- Keeps a small ball bearing in its seat in a motor's end plate.
- Bearing: 12 x 24 x 6, flush with the plate's face. Its outer ring's land runs from 20.2 to 24 diameter; everything inside that turns or is seal.
- Plate: three M3 threads on a 33 circle, about the bearing's axis.
- Room: the motor's windings leave a 46 bore, and the spinning rotor begins 8 behind the plate's face. Screw heads must fit in there too.
- Load: axial thrust from a strain-wave reducer, about 130 N (2 x 157 N m / 63.5 mm x 0.07 x tan 20°).
- Clean and dry, inside a sealed drive; no loose scale or flakes.
- Number needed: 4 a year.

A flat ring does this, laser-cut from 1.5 mm stainless 304, which needs no coating that could flake into the motor.

The bore is 21, so the ring covers the outer race from 21 to 24 and stays off the seal and the inner race. The outside is 42, inside the windings' 46. Three 3.4 holes on the 33 circle take the M3 screws. With low button heads, 1.65 high, the stack stands 3.15 off the plate, well short of the rotor at 8.

The thrust acts about 5.25 inside the screw circle: 130 x 5.25 = 680 N mm. If only 15 mm of width works at each screw, that is 6 x 680 / (45 x 1.5²) = 40 MPa, so 1.5 is ample.

The model, in CadQuery:

```python
"""Bearing retainer. Holds the front bearing against the wave generator's thrust.

Z is the bearing's axis. The plate's face lies at z = -86, and the ring under it, down to -87.5; the motor is toward -z."""

import cadquery as cq

CLEAR = {2.5: 2.9, 3: 3.4, 4: 4.5, 5: 5.5, 6: 6.6, 8: 9, 10: 11}
ROTOR_BEARING, ROTOR_BEARING_Z = (12, 24, 6), (-86, -139)
RETAINER_D, RETAINER_PCD, RETAINER_T = 42, 33, 1.5  # it locates the front rotor bearing; the rear one floats on a wave spring

retainer = (
    cq.Workplane("XY", origin=(0, 0, ROTOR_BEARING_Z[0] - RETAINER_T))
    .circle(RETAINER_D / 2)
    .circle((ROTOR_BEARING[1] - 3) / 2)
    .extrude(RETAINER_T)
    .faces(">Z")
    .workplane(origin=(0, 0, ROTOR_BEARING_Z[0]))
    .polarArray(RETAINER_PCD / 2, 0, 360, 3)
    .hole(CLEAR[3])
)

result = retainer
```
